Two cameras look out of an oval hood, 160 × 78 mm, above a video screen. Its front edges are rounded to 8 mm, which leaves a flat front of about 145 × 63 mm. We need the dark front plate that frames them. From a point 7 mm below the hood's centre, one metal lens ring of 43 mm diameter and 3 mm height sits 40 mm to one side. Another, 56 mm across and 7 mm high, sits 40 mm to the other side. Both should stand about 1 mm proud of the surface round them. The cameras need clear openings of 31 and 44 mm. A microphone and two light sensors look through 3 mm holes in the hood, 5 mm from that point towards the smaller ring, at heights of 17, −7 and −18 mm. The plate is stuck to the hood, carries only the rings and their glass, and is wiped with disinfectant every day. The hospital programme takes 1,000 a year.

The plate must seat two rings at different heights, which suits a small moulding in black PC-ABS V0. Its resistance to disinfectant is to be tested.

- **Outline:** an oval of 140 × 57 mm, 3 mm thick, stays within the hood's outline. Round the larger ring it swells to 63 mm, because 57 mm would leave almost no wall beside a 56 mm ring. But the hood's flat front ends 31.5 mm below its centre, and the plate reaches down 35.5 mm, or 38.5 mm at the swell. Its lower edge hangs 4 to 7 mm over the hood's rounding, and glue on the flat front alone would leave an open gap of 1 to 4 mm, which would trap dirt and disinfectant. Trimming the plate can't cure this, because the larger ring itself reaches down 35 mm. The bonding therefore includes a bead of black neutral-cure silicone that fills this gap, up to 4 mm thick, and is smoothed flush with the plate's edge. It is an alkoxy grade, as oxime grades can crack polycarbonate. The bead is up to 7 mm deep and cures about 2 mm deep on the first day, then ever more slowly. The depth grows with the square root of time, so 7 mm takes about 12 days, and the bead gets two weeks before its first wipe. The disinfectant test covers it too.
- **Ring seats:** each ring drops into a bore 0.1 mm larger than itself and rests on a ledge 1 mm thick. The ledge openings are 37 and 50 mm, so they stay outside the cameras' view.
- **Raised collar:** a boss 4 mm high supports the taller ring. Both rings then stand 1 mm above the plastic next to them.
- **Sensors:** three 3 mm holes line up with those in the hood. Each has a shallow round recess, 8 mm for the microphone and 5 mm for the light sensors.
- **Moulding:** the back is flat for bonding, and every seat opens to the front, so the mould needs no slides.

CAD program (FreeCAD, mm):

```python
"""Camera face. The origin is the point 7 mm below the hood's centre, on the hood's front; z runs forward, y up and x towards the larger ring.

In LENSES and EYELETS x runs the other way, and y is measured from the middle of the screen, LENS_Y below the origin.
"""

import math
import FreeCAD as App
import Part
from FreeCAD import Vector

FACE_W, FACE_H, LENS_X, LENS_Y = 140, 57, 40, 167
FACE_T = 3
LENSES = {"wide": (LENS_X, 43, 0), "zoom": (-LENS_X, 56, 4)}  # x, ring diameter, height of its boss
EYELETS = [(5, LENS_Y + 17, 8), (5, LENS_Y - 7, 5), (5, LENS_Y - 18, 5)]  # x, y, diameter: microphone and two light sensors
UP, DOWN = Vector(0, 0, 1), Vector(0, 0, -1)


def cone(at, way, d, length, draft):
    """A round post or core pin of diameter d at its start, which widens along its way by the draft angle."""
    return Part.makeCone(d / 2, d / 2 + length * math.tan(math.radians(draft)), length, Vector(*at), way)


# a slot whose right end is widened to a circle around the larger ring
r = FACE_H / 2
x_left = -FACE_W / 2 + r
r_zoom = LENSES["zoom"][1] / 2 + 3.5
x_right = LENS_X - math.sqrt(r_zoom**2 - r**2)
top_left, bottom_left = Vector(x_left, r, 0), Vector(x_left, -r, 0)
top_right, bottom_right = Vector(x_right, r, 0), Vector(x_right, -r, 0)
outline = Part.Wire([
    Part.LineSegment(top_right, top_left).toShape(),
    Part.Arc(top_left, Vector(-FACE_W / 2, 0, 0), bottom_left).toShape(),
    Part.LineSegment(bottom_left, bottom_right).toShape(),
    Part.Arc(bottom_right, Vector(LENS_X + r_zoom, 0, 0), top_right).toShape(),
])
face = Part.Face(outline).extrude(UP * FACE_T)  # the lower edge hangs over the hood's rounding; a bead of silicone fills the gap behind it
face = face.fuse(cone((LENS_X, 0, FACE_T), UP, LENSES["zoom"][1] + 6.6, LENSES["zoom"][2], -5)).removeSplitter()

for x, d, boss in LENSES.values():
    face = face.cut(cone((-x, 0, 1), UP, d + 0.1, 8, 1))
    face = face.cut(cone((-x, 0, 0), UP, d - 6, 2, 1))
for x, y, d in EYELETS:
    face = face.cut(Part.makeCylinder(3 / 2, FACE_T, Vector(-x, y - LENS_Y, 0), UP))
    face = face.cut(Part.makeCylinder(d / 2, 1, Vector(-x, y - LENS_Y, FACE_T), DOWN))

result = face.removeSplitter()
Part.show(result)
```
